- Closes the top of a sheet cover over a lift motor at a mast's head, and holds the cover's upper end to the mast.
- Datum: middle of the mast's front face; x forward.
- The cover's wall is 1.5 mm steel sheet. Seen from above it runs straight from the mast at y = ±100 to x = 10, then round a half circle of 100 mm radius. The top is welded to its upper rim, flush outside.
- The mast ends in a flat 10 mm steel cap, level with that rim, with M4 threads at x = −15, y = ±18.
- It carries only the cover's weight, about 2 kg. Indoors, painted with the cover.
- The cover must come off from outside for service.
- Yearly need: 400.

With so little load, the sheet need only match the wall that it is welded to: 1.5 mm DC01, laser-cut flat with no bends.

The front follows the cover's outline, a half circle of 100 mm radius with 10 mm straight flanks, so the edges meet flush. At the back the plate stops in line with the mast's face, except for a tongue 60 mm wide that runs 25 mm over the cap. Because rim and cap are level, the tongue lies flat without a joggle.

Two 4.5 mm holes in it take M4 screws from above, where a hex key reaches them. They give the welded cover a little play against the cap's threads. The tongue's free corners are rounded to 3 mm.

The part in CadQuery (millimetres):

```python
"""Cover top. Here x runs rearward and y to the right; the middle of the mast's front face is at x = 137, y = 0, and the plate's underside at z = 0."""

import cadquery as cq

SIDES = (-1, 1)  # left, right
MAST_X = 137
MAST_HALF = 100
COVER_T = 1.5
COVER_X = 127
COVER_TONGUE = 60
TONGUE_SCREWS = [(MAST_X + 15, s * 18) for s in SIDES]

tongue_length = TONGUE_SCREWS[0][0] + 10 - COVER_X

# screwed to the mast's cap
tongue = (
    cq.Workplane("XY", origin=(COVER_X, 0, 0))
    .box(tongue_length, COVER_TONGUE, COVER_T, centered=(False, True, False))
    .edges("|Z")
    .fillet(3)
)

top = (
    cq.Workplane("XY")
    .moveTo(MAST_X, -MAST_HALF)
    .lineTo(COVER_X, -MAST_HALF)
    .threePointArc((COVER_X - MAST_HALF, 0), (COVER_X, MAST_HALF))
    .lineTo(MAST_X, MAST_HALF)
    .close()
    .extrude(COVER_T)
    .union(tongue)
    .faces(">Z")
    .workplane(origin=(0, 0, 0))
    .pushPoints(TONGUE_SCREWS)
    .hole(4.5)
)

result = top
```
